- Turns the belt round at the free end of a robot's climbing arm.
- Datum: the arm's inner face; distances run inboard from it.
- Belt: HTD 8M, 25 mm wide, 138 teeth, centred at 20 mm. Its other wheel has 77 teeth and lies 343.4 mm away. It may not bend round fewer than 22 teeth.
- Fixed axle: a 20 mm collar to 6 mm, a 14 mm neck to 12 mm, then 10 mm across.
- Bearings: two 6000 (26 mm outside, 8 wide), side by side from 12 to 28 mm. Their outer rings turn under load.
- A loose flange disc, 62 mm across, closes the inner end at 33 mm with three M3 screws on a 20 mm radius.
- Load: 400 N of belt pull and 570 N from the stair, at right angles; 160 rpm.
- May run 20 K warmer than when assembled. 50 a year.

A 138-tooth belt over that distance leaves room for 24 teeth here, two more than the belt's limit. The wheel is turned from acetal rod.

One flange, 62 mm across and 5 mm thick, is solid with it on the arm's side and clears the arm by 2 mm. The other end stays open, so the tooth cutter can enter, and teeth and threads share one set-up. The loose disc closes that end.

The bearing seat is bored to 25.92 mm, 0.08 under the bearing. With 20 K of warming acetal grows about 0.06 mm over that diameter, so the rings stay tight. The belt and the stair together press with √(400² + 570²) = 700 N, only 1.7 MPa on the seat. A shoulder and a circlip hold the bearings. Beyond the shoulder, a 22 mm bore passes round the axle's 20 mm collar.

The part in build123d (millimetres):

```python
"""Tip idler. Its open end is on z = 0, 33 mm inboard of the arm's inner face; z points toward the arm."""

import math
from collections import namedtuple
from functools import cache
from build123d import *

COARSE = {3: 0.5, 4: 0.7, 5: 0.8, 6: 1, 8: 1.25}
CORE = {3: 2.5, 4: 3.3, 5: 4.2, 6: 5, 8: 6.8}
Bearing = namedtuple("Bearing", "bore outside wide")
B6000 = Bearing(10, 26, 8)
Clip = namedtuple("Clip", "groove thick slot lug back hole gap")  # DIN 471 on shafts, DIN 472 in bores
CLIP = {10: Clip(9.6, 1, 1.1, 3.3, 1.8, 1.5, 2.4), 20: Clip(19, 1.2, 1.3, 4, 2.6, 2, 3.6), 25: Clip(23.9, 1.2, 1.3, 4.4, 3, 2, 4.2),
        26: Clip(27.2, 1.2, 1.3, 4.7, 2.8, 2, 5.3), 42: Clip(44.5, 1.75, 1.85, 5.9, 4.1, 2.5, 7.1), 47: Clip(49.5, 1.75, 1.85, 6.4, 4.4, 2.5, 7.3)}
FLOAT = 0.2  # end play on each side of a bearing's outer ring
IDLER_TIGHT = 0.08
EDGE = 0.5  # lead-in on turned edges
Pulley = namedtuple("Pulley", "teeth rim deep seat flank tip")  # outside radius; a gap's depth, seat radius, flank angle and tip radius
IDLER = Pulley(24, 29.85, 3.6, 2.7, 11, 0.9)
TRACK_Y, TRACK_W = 180, 55
TRACK_OUT = TRACK_Y + TRACK_W
GROOVE_W = 7
RING_W = 37
RING_LIP = 11
FLANGE_T = 5
FLANGE_Y = TRACK_OUT + RING_W
ARM_TRACK_MID = (TRACK_OUT + RING_LIP + FLANGE_Y) / 2
FLANGE_THREAD = 8.5
CLIP_LAND = 6
IDLER_D, IDLER_BORE = 62, 22
IDLER_SCREW_R = 20
IDLER_SCREWS = 3
DOWN = (Align.CENTER, Align.CENTER, Align.MAX)
FLIP = Rot(180, 0, 0)


def polar(r, angle):
    return r * math.cos(math.radians(angle)), r * math.sin(math.radians(angle))


def circle_of(r, count, start=0):
    return [polar(r, start + 360 * k / count) for k in range(count)]


def rounded(points, plane=Plane.XY):
    """A closed outline through (x, y), or (x, y, corner radius)."""
    with BuildSketch(plane) as shape:
        Polygon(*[p[:2] for p in points], align=None)
        for p in points:
            if len(p) > 2:
                fillet(shape.vertices().sort_by_distance((p[0], p[1], 0))[0], p[2])
    return shape.sketch


class Turned(namedtuple("Turned", "outside bore", defaults=((),))):
    """A round piece along z: its outside and its bore as steps of (diameter, length)."""

    @property
    def length(self):
        return sum(length for _, length in self.outside)

    def line(self, inner):
        """(radius, z) along the outside or the bore; edges that stand out are chamfered, those of narrow grooves are sharp."""
        steps, way = (self.bore, -1) if inner else (self.outside, 1)
        wall = min(d for d, _ in self.outside) - max([d for d, _ in self.bore] or [0])
        edge = EDGE if abs(wall) > 4.5 else 0.3
        points, z = [], 0
        for k, (d, length) in enumerate(steps):
            breaks = [not 0 <= j < len(steps) or way * (d - steps[j][0]) > 3 * edge and not (0 < j < len(steps) - 1 and steps[j][1] <= GROOVE_W and way * (steps[2 * j - k][0] - steps[j][0]) > 0) for j in (k - 1, k + 1)]
            points += [(d / 2 - way * edge, z), (d / 2, z + edge)] if breaks[0] else [(d / 2, z)]
            z += length
            points += [(d / 2, z - edge), (d / 2 - way * edge, z)] if breaks[1] else [(d / 2, z)]
        return points

    def section(self):
        return rounded(self.line(False) + (self.line(True) or [(0, 0), (0, self.length)])[::-1], Plane.XZ)


def clip_bore(bearing, held, tight=0):
    """A bearing bore from its mouth: land, circlip groove, and the room for the bearings."""
    clip, seat = CLIP[bearing.outside], bearing.outside - tight
    return [(seat, CLIP_LAND - FLOAT - clip.slot), (clip.groove, clip.slot), (seat, held + 2 * FLOAT)]


def drill(d, depth):
    Cylinder(d / 2, depth, align=DOWN, mode=Mode.SUBTRACT)


def tap(size, depth):
    """A blind thread, with the drilled run-out under it."""
    drill(size, depth)
    drill(CORE[size], depth + 2 * COARSE[size])


@cache
def tooth_gap(pulley):
    """One gap on the x axis: a round seat, flanks that open, and the rounded tips of the teeth beside it."""
    root, along, across = pulley.rim - pulley.deep, Vector(*polar(1, pulley.flank)), Vector(*polar(1, pulley.flank + 90))
    foot = Vector(root + pulley.seat, 0) + across * pulley.seat
    head = foot + along * ((pulley.rim - pulley.tip - foot.X - across.X * pulley.tip) / along.X)
    crest = head + (across + Vector(1, 0)) * pulley.tip
    with BuildSketch() as gap:
        with BuildLine():
            TangentArc((root, 0), foot, tangent=(0, 1))
            Line(foot, head)
            TangentArc(head, crest, tangent=along)
            Line(crest, (pulley.rim + pulley.seat, 0))
            mirror(about=Plane.XZ)
        make_face()
    return gap.sketch


def tooth_gaps(pulley, z=0):
    with BuildSketch(Plane.XY.offset(z)) as gaps:
        with PolarLocations(0, pulley.teeth):
            add(tooth_gap(pulley))
    return gaps.sketch


IDLER_Y, IDLER_TREAD = TRACK_OUT + RING_LIP, RING_W - RING_LIP
TIP_BEARING_Y = ARM_TRACK_MID - B6000.wide
IDLER_LAND = TIP_BEARING_Y - IDLER_Y - FLOAT - CLIP[26].slot
TIP_IDLER = Turned([(2 * IDLER.rim, IDLER_TREAD), (IDLER_D, FLANGE_T)],
                   [(B6000.outside - IDLER_TIGHT, IDLER_LAND), *clip_bore(B6000, 2 * B6000.wide, IDLER_TIGHT)[1:], (IDLER_BORE, FLANGE_Y + FLANGE_T - ARM_TRACK_MID - B6000.wide - FLOAT)])
IDLER_SCREW_AT = circle_of(IDLER_SCREW_R, IDLER_SCREWS)

with BuildPart() as wheel:
    revolve(TIP_IDLER.section(), Axis.Z)
    extrude(tooth_gaps(IDLER), amount=IDLER_TREAD, mode=Mode.SUBTRACT)
    with Locations(FLIP), Locations(*IDLER_SCREW_AT):
        tap(3, FLANGE_THREAD)

result = wheel.part
```
